An air cooler is a block of aluminium fins, 300 mm wide, 100 mm high and 423 mm long, on twelve copper tubes of 15.88 mm. It needs a plate at each end that holds the tubes and carries the block on a steel deck, with the fins 6 mm clear of it. From the middle of the width and the deck's surface, the tubes lie at ±25, ±75 and ±125 mm, in rows 31 and 81 mm up. The deck has M4 threads at ±100 mm, 16 mm beyond the end of the fins. The block weighs about 6 kg, and cold condensate runs over it all year. We need 240 a year.

Constant condensate rules out painted steel, whose coating would be broken at every tube hole, so the plate is 2 mm stainless sheet. It is laser-cut and folded once into an upright and a foot.

The upright is 300 mm wide, like the fins, and 112 mm high, which covers the 6 mm gap below them and as much above. The twelve tube holes are drilled after cutting, because the tubes are expanded into them and need a round, clean wall. That joint also holds the fin block, so no other fastening is needed. The holes are 16.1 mm, because holes of 15.88 mm, the tubes' own size before they are expanded, would leave no play to slide them in. The tubes enter with 0.22 mm of play, which the expanding takes up.

The foot reaches 28 mm outward, with two 4.5 mm holes 16 mm out, midway between tube columns. Each plate carries only about 30 N.

CAD program (build123d, mm):

```python
"""Cooler end plate."""

from build123d import *

SHEET = 2
CLEAR = {4: 4.5, 6: 6.6, 8: 9, 12: 13.5}
CENTRE = [(0, 0)]


def span(size):
    return size if isinstance(size, tuple) else (-size / 2, size / 2)


def grid(us, vs):
    return [(u, v) for u in us for v in vs]


def corners(u, v):
    return grid((-u, u), (-v, v))


def shifted(points, places):
    return [(u + du, v + dv) for du, dv in places for u, v in points]


COIL_HEIGHT = 100
FIN = 0.3
FIN_PITCH = 2.5
FINS = 170
COIL_WIDTH, COIL_LENGTH = 300, FIN_PITCH * (FINS - 1) + FIN
COIL_TUBE = 15.88
TUBE_PLAY = 0.22  # to slide the tubes in; expanding them takes it up
COIL_LIFT = 6
COIL_PITCH = 50
COIL_ROWS = 50
HAIRPINS = 6
COIL_COLUMNS = [COIL_PITCH * (k - (HAIRPINS - 1) / 2) for k in range(HAIRPINS)]
COIL_TUBES = shifted(grid(COIL_COLUMNS, span(COIL_ROWS)), [(0, COIL_HEIGHT / 2)])
COIL_FOOT_SCREWS = corners(2 * COIL_PITCH, COIL_LENGTH / 2 + 16)


def boss(diameter, along, at=CENTRE, axis="Z", mode=Mode.ADD):
    start, end = span(along)
    mid = (start + end) / 2
    places = {"X": lambda y, z: Pos(mid, y, z) * Rot(0, 90, 0), "Y": lambda x, z: Pos(x, mid, z) * Rot(90, 0, 0), "Z": lambda x, y: Pos(x, y, mid)}
    with Locations(*[places[axis](*point) for point in at]):
        Cylinder(diameter / 2, end - start, mode=mode)


def drill(diameter, along, at=CENTRE, axis="Z"):
    boss(diameter, along, at, axis, Mode.SUBTRACT)


def fold(line, width, plane=Plane.XY, thick=SHEET, radii=None):
    """A strip folded along a line; its metal lies to the left. The inside radii are one thickness, unless they are given."""
    points = [Vector(*point) for point in line]
    lefts = [Vector(a.Y - b.Y, b.X - a.X).normalized() for a, b in zip(points, points[1:])]
    pairs = list(zip([lefts[0], *lefts], [*lefts, lefts[-1]]))
    others = [point + (a + b) * (thick / (1 + a.dot(b))) for point, (a, b) in zip(points, pairs)]
    start, end = span(width)
    with BuildSketch(plane.offset(start)) as section:
        Polygon(*points, *others[::-1], align=None)
        for point, other, (a, b), radius in zip(points[1:-1], others[1:], pairs[1:], radii or [thick] * len(line)):
            inner, outer = (other, point) if a.cross(b).Z > 0 else (point, other)
            fillet(section.vertices().sort_by_distance(inner)[0], radius)
            fillet(section.vertices().sort_by_distance(outer)[0], radius + thick)
    extrude(section.sketch, amount=end - start, dir=plane.z_dir)


with BuildPart() as piece:
    fold([(0, COIL_HEIGHT + 2 * COIL_LIFT), (0, 0), (28, 0)], COIL_WIDTH, Plane.YZ)
    drill(COIL_TUBE + TUBE_PLAY, (0, SHEET), shifted(COIL_TUBES, [(0, COIL_LIFT)]), "Y")
    drill(CLEAR[4], (0, SHEET), shifted(COIL_FOOT_SCREWS[1::2], [(0, -COIL_LENGTH / 2)]))

result = piece.part
```
